Before it hangs on its wall, our 62 kg inverter stands on two feet, and two fitters carry it by them. Please design the right one. Each takes half the weight, 62 × 9.81 / 2 = 304 N.

Datum: x from the housing's middle, y from the cover's face, z from the underside of the housing floor. The floor is flat out to x 342, then rounds up with a 25 mm radius to the side at x 367. It offers three M6 threads at x 327, y 54, 106 and 158. The back plate's rear face is at y 180, but heavy chokes hang behind it, so the centre of mass is near y 168.

Cable glands reach down to z -98 and must not touch the ground. The grid box's lever needs the space inside x 280. A gloved hand must get a hold, and a screw-in M12 handle must fit from outside. Outdoors, near the sea; 20,000 a year.

The glands set the height and the centre of mass sets the length. At 106 mm high the foot keeps the glands 8 mm off the ground. It runs from y 32 to 275, with a sole at each end, so the weight at y 168 falls well between them.

Die casting in A380 suits 20,000 a year and forms grip, flange and ribs in one shot. The outside is smooth. Pockets open toward the machine's middle and leave walls of 3 mm with 2 mm ribs, so the 28 mm wide body is not a solid lump that would cast with pores. A380 holds 3 to 4% copper and pits in salt air, so the casting is painted, all but the seats under its bolts' heads, which earth it.

- A window of about 182 × 41 mm lets a hand through, and the arch below it is 26 mm high for the fingers.
- A 5 mm flange reaches in under the flat floor to the three bolts. It ends at the back plate.
- The M12 thread has its own boss, because the sloping shoulder would cut into it. The thread is 15 mm long, with a wider cored recess behind it. It sits at y 120, 48 mm ahead of the centre of mass and well below it. On the two foot handles alone the inverter would tip back with 608 N × 0.048 m = 29 N m, so each fitter's other hand must hold a second M12 handle, in the upper thread of the side plate at y 189.5.

CAD program (CadQuery, mm):

```python
"""Right foot. Its origin is at x 369, y 32, z -106 of the brief's datum: the outer face, the front end and the sole."""

import math
import cadquery as cq


def grid(xs, ys):
    return [(x, y) for y in ys for x in xs]


def row(middle, pitch, count):
    return [middle + pitch * (k - (count - 1) / 2) for k in range(count)]


PLATE = 3.04
DRAFT, CORE_DRAFT, LEAST_DRAFT = 1, 1.5, 0.5
LEAN = math.tan(math.radians(LEAST_DRAFT))
CAST = 3
RIB = 2
SHARP = math.sin(math.radians(15))
ROOT_R, TIGHT_R = 0.8, 0.5  # inside corners of mouldings and castings; the smaller where another piece comes near
CLEAR = {3: 3.4, 4: 4.5, 5: 5.5, 6: 6.6}
MID_Z = 381
HOUSING_H = 550
FLOOR_Z = MID_Z - HOUSING_H / 2
FLOOR_TOP = FLOOR_Z + PLATE
FOOT_W = 28
FOOT_L = 243
FOOT_PAD_X, FOOT_PAD_W, FOOT_PAD_L, FLANGE_T = 20, 53, 148, 5
FOOT_SHOULDER, FOOT_NECK, FOOT_NOSE, FOOT_EDGE = 88, 97, (13, 20), 3
FOOT_OUTLINE = [(0, 0, 4), (33, 0, 4), (38, 26, 12), (223, 26, 4), (225, 0, 4), (FOOT_L, 0, 4), (FOOT_L, 65, 12),
                (165, FOOT_NECK, 30), (FOOT_PAD_L, FOOT_NECK, 2), (FOOT_PAD_L, FLOOR_TOP + 2, 4), (0, FLOOR_TOP + 2, 4)]  # the flat seat takes its top off
FOOT_WINDOW = [(42, 38, 16), (224, 38, 9), (224, 58, 12), (172, 79, 60), (42, 79, 16)]
FOOT_RIBS_Y, FOOT_RIB_Z, FOOT_GUSSET = (18, 48, 88, 130, 190), 57, 17
FOOT_BOSS_AT = (FOOT_RIBS_Y[2], 89)
FOOT_RELIEF = (12.6, 14)  # diameter and depth of the cored recess behind the thread
LIFT_BOSS_D, LIFT_THREAD = 17.5, 12
FOOT_BOLTS = grid([42], row(74, 52, 3))


def across(x):
    return cq.Workplane("YZ", origin=(x, 0, 0))


def outline(points):
    """A polygon of corners (x, y) or (x, y, radius)."""
    corners = [point[:2] for point in points]
    sketch = cq.Sketch().polygon([*corners, corners[0]])
    for x, y, *radius in points:
        if any(radius):
            corner = cq.selectors.NearestToPointSelector((x, y, 0))
            sketch = sketch.reset().vertices(corner).fillet(radius[0])
    return sketch.reset()


def eased(fields, radius):
    """Pockets with their corners rounded and their thin tips taken off."""
    sketch = cq.Sketch()
    for field in fields:
        sketch = sketch.face(field.outerWire().offset2D(-radius)[0].offset2D(radius)[0])
    return sketch.clean()


def turn(edge, body):
    """The sine of the turn that the surface takes at an edge."""
    middle = edge.positionAt(0.5)
    normals = [face.normalAt(middle).normalized() for face in edge.ancestors(body, "Face").Faces()]
    return normals[0].cross(normals[-1]).Length


def foot_hull(inset, blend):
    """What the foot's sloping shoulder and bevelled nose leave, so far inside its skin."""
    nose_x, nose_y = FOOT_NOSE
    section = [(-inset, 0), (-FOOT_W, 0), (-FOOT_W, FLOOR_Z), (-FOOT_PAD_X - inset, FLOOR_Z),
               (-FOOT_PAD_X - inset, FOOT_NECK - inset - 1, 2), (-inset, FOOT_SHOULDER - inset, blend)]
    plan = [(-nose_x - inset, -1), (-FOOT_W, -1), (-FOOT_W, FOOT_L), (-inset, FOOT_L), (-inset, nose_y + inset, 2 * blend)]
    return (
        cq.Workplane("XZ").placeSketch(outline(section)).extrude(-FOOT_L)
        .intersect(cq.Workplane("XY").placeSketch(outline(plan)).extrude(FLOOR_Z))
    )


def flange(reach, root, bolts_x):
    """The section of a cast flange: flat where it sits, drafted under the bolts' heads."""
    under = FLOOR_Z - FLANGE_T
    return outline([(-root, FLOOR_Z), (-reach, FLOOR_Z), (-reach, under + LEAN * (reach - bolts_x), 1),
                    (-root, under - LEAN * (bolts_x - root))])


def make_pockets():
    fields = (
        cq.Sketch()
        .face(outline(FOOT_OUTLINE).wires().val().offset2D(-CAST)[0])
        .face(outline(FOOT_WINDOW).wires().val().offset2D(CAST)[0], mode="s")
        .push(grid(FOOT_RIBS_Y, [0])).rect(RIB, 2 * FLOOR_Z, mode="s").reset()
        .push(grid((0, FOOT_L), [FOOT_RIB_Z])).rect(2 * FOOT_RIBS_Y[0], RIB, mode="s").reset()
        .push([(0, FLOOR_Z)]).rect(2 * FOOT_L, 2 * FLANGE_T, mode="s").reset()
        .push([FOOT_BOSS_AT]).circle(FOOT_RELIEF[0] / 2 + RIB, mode="s").reset()
        .clean()
    )
    pockets = (
        across(-FOOT_W).placeSketch(eased(fields, 1.6)).extrude(FOOT_W - CAST, taper=CORE_DRAFT)
        .intersect(foot_hull(CAST, 0))
    )
    body = pockets.val()
    return (
        pockets.edges()
        .filter(lambda edge: edge.Center().x > 0.1 - FOOT_W and turn(edge, body) > SHARP)
        .fillet(ROOT_R)
    )


def at_boss_root(edge):
    """Whether the edge is where the lifting boss leaves the foot's skin."""
    middle = edge.positionAt(0.5)
    reach = math.hypot(middle.y - FOOT_BOSS_AT[0], middle.z - FOOT_BOSS_AT[1])
    return edge.geomType() != "LINE" and 1 - FOOT_W < middle.x < 0.5 and abs(reach - LIFT_BOSS_D / 2) < 0.6


def make_right_foot():
    """It is drawn along x: smooth outside, ribbed pockets toward the middle of the machine."""
    pad_plan = [(-FOOT_W, 0), (-FOOT_PAD_W, 0.5, 3), (-FOOT_PAD_W, FOOT_PAD_L - 0.5, 3), (-FOOT_W, FOOT_PAD_L)]
    pad = (
        cq.Workplane("XZ").placeSketch(flange(FOOT_PAD_W, FOOT_W, FOOT_BOLTS[0][0])).extrude(-FOOT_PAD_L)
        .intersect(cq.Workplane("XY").placeSketch(outline(pad_plan)).extrude(FLOOR_Z))
    )

    under = FLOOR_Z - FLANGE_T
    web = [(-FOOT_W, under - FOOT_GUSSET - 3), (-FOOT_W - 1, under - 3, FOOT_GUSSET - 5),
           (-FOOT_W - FOOT_GUSSET, under - 2), (-FOOT_W - FOOT_GUSSET, under + 1), (-FOOT_W, under + 1)]
    web_plan = [(-FOOT_W, 0), (-FOOT_PAD_W, 0.5), (-FOOT_PAD_W, CAST - 0.7), (-FOOT_W, CAST)]
    gusset = (
        cq.Workplane("XZ").placeSketch(outline(web)).extrude(-CAST)
        .intersect(cq.Workplane("XY").placeSketch(outline(web_plan)).extrude(FLOOR_Z))
    )

    window = across(-FOOT_W).placeSketch(outline(FOOT_WINDOW)).extrude(FOOT_W, taper=-CORE_DRAFT)
    boss = across(-FOOT_W).center(*FOOT_BOSS_AT).circle(LIFT_BOSS_D / 2).extrude(FOOT_W + 1, taper=DRAFT)

    relief_d, relief_depth = FOOT_RELIEF
    relief = (
        across(-FOOT_W).center(*FOOT_BOSS_AT)
        .circle(relief_d / 2 + relief_depth * math.tan(math.radians(CORE_DRAFT)))
        .extrude(relief_depth, taper=CORE_DRAFT)
        .faces(">X").edges().fillet(ROOT_R)
    )
    thread = across(-FOOT_W).center(*FOOT_BOSS_AT).circle(LIFT_THREAD / 2).extrude(FOOT_W + 1)  # M12 for a carrying handle
    bolts = (
        cq.Workplane("XY", origin=(0, 0, under - 1))
        .pushPoints([(-x, y) for x, y in FOOT_BOLTS])
        .circle(CLEAR[6] / 2)
        .extrude(FLANGE_T + 1, taper=-CORE_DRAFT)
    )

    return (
        across(-FOOT_W).placeSketch(outline(FOOT_OUTLINE)).extrude(FOOT_W, taper=DRAFT)
        .cut(window)
        .faces(">X").edges().fillet(FOOT_EDGE)
        .intersect(foot_hull(0, 2 * FOOT_EDGE))
        .union(pad)
        .union(gusset)
        .union(boss)
        .edges().filter(at_boss_root).fillet(TIGHT_R)
        .cut(make_pockets())
        .cut(relief)
        .cut(thread)
        .cut(bolts)
    )


result = make_right_foot()
```
